Two cast modules of an air unit meet face to face, and this piece pulls them together from behind and sets them level. With the modules' rear face and port axis as datums, a pair of back-to-back flanges, 30 mm high and centred on the axis, has its tips 5 mm inside the face; each flange is 1.8 mm thick there and thickens inward at 20 degrees. Two M4 screws arrive from the front, 22.5 mm above and below the axis, end 2.8 mm inside the face and pull with 1,000 N each. The gap between the castings is 10.7 mm wide and 8 mm deep, closed 31 mm below the axis, and nothing may stand proud of the face. Indoor use; 20,000 a year.

The screws' pull has to become a closing force across the joint, so the piece is a bar with a tapered channel that wedges over both flanges. With 8.5 degrees of friction it closes the joint with 2,000 / (2 × tan 28.5°) = 1,840 N.

The section is the same along the pressing direction except for the channel, which suits pressed and sintered steel. The bar is 10.4 by 61 by 7.6 mm. The channel's floor stays 0.7 mm clear of the flange tips, so only the bevels carry load. Its 30.4 mm length leaves 0.2 mm at each end and levels the modules.

Both screw holes lie beyond the channel in full thickness and are tapped M4; 4.8 mm of thread engages. Bending puts about 180 MPa of tension in the outer face at mid-length, so the screws should not be tightened further.

The model, in build123d:

```python
"""Rear clamp. z = 0 is the modules' rear face and z points out of it; y runs up from the port axis."""

from math import radians, tan
from build123d import *

PLAY = 0.2  # at each end, between channel and flanges
PITCH = 62
HALF = PITCH / 2
FLANGE_Y, FLANGE_H, FLANGE_TIP, FLANGE_ANGLE = 26, 30, 1.8, 20
CLAMP_W, CLAMP_H, CLAMP_T, CHANNEL_H, CHANNEL_FLOOR = 10.4, 61, 7.6, FLANGE_H + 2 * PLAY, 4.3  # the channel's ends set both modules level
TIE_Z = 22.5
TIE_D = 4
CUT = Mode.SUBTRACT


def prism(plane, width, *outline, mode=Mode.ADD):
    """Extrudes an outline evenly to both sides of a plane."""
    with BuildSketch(plane.offset(-width / 2)) as section:
        Polygon(*outline, align=None)
    add(Solid.extrude(section.sketch.face(), plane.z_dir * width), mode=mode)


def pad(w, h, start, end, taper=0, corner=0, mode=Mode.ADD):
    """A rectangular boss or pocket along z, w by h at its start and narrowing toward its end."""
    with BuildPart() as feature:
        with BuildSketch():
            RectangleRounded(w, h, corner) if corner else Rectangle(w, h)
        extrude(amount=abs(end - start))
        if taper:
            draft(feature.faces().sort_by(Axis.Z)[1:-1], Plane.XY, taper)
    add(Pos(0, 0, start) * Rot(180 * (end < start), 0, 0) * feature.part, mode=mode)


def flank(y):
    """Thickness of a joint flange, y being counted rearward from the modules' middle, HALF inside their rear face."""
    return FLANGE_TIP + (FLANGE_Y - y) * tan(radians(FLANGE_ANGLE))


hole = TIE_D

floor, mouth = flank(HALF - CHANNEL_FLOOR), flank(HALF - CLAMP_T)
with BuildPart() as bar:
    pad(CLAMP_W, CLAMP_H, 0, -CLAMP_T, corner=1)
    prism(Plane.XZ, CHANNEL_H, (-floor, -CHANNEL_FLOOR), (floor, -CHANNEL_FLOOR), (mouth, -CLAMP_T), (-mouth, -CLAMP_T), mode=CUT)
    with GridLocations(0, 2 * TIE_Z, 1, 2):
        Hole(hole / 2)

result = bar.part
```
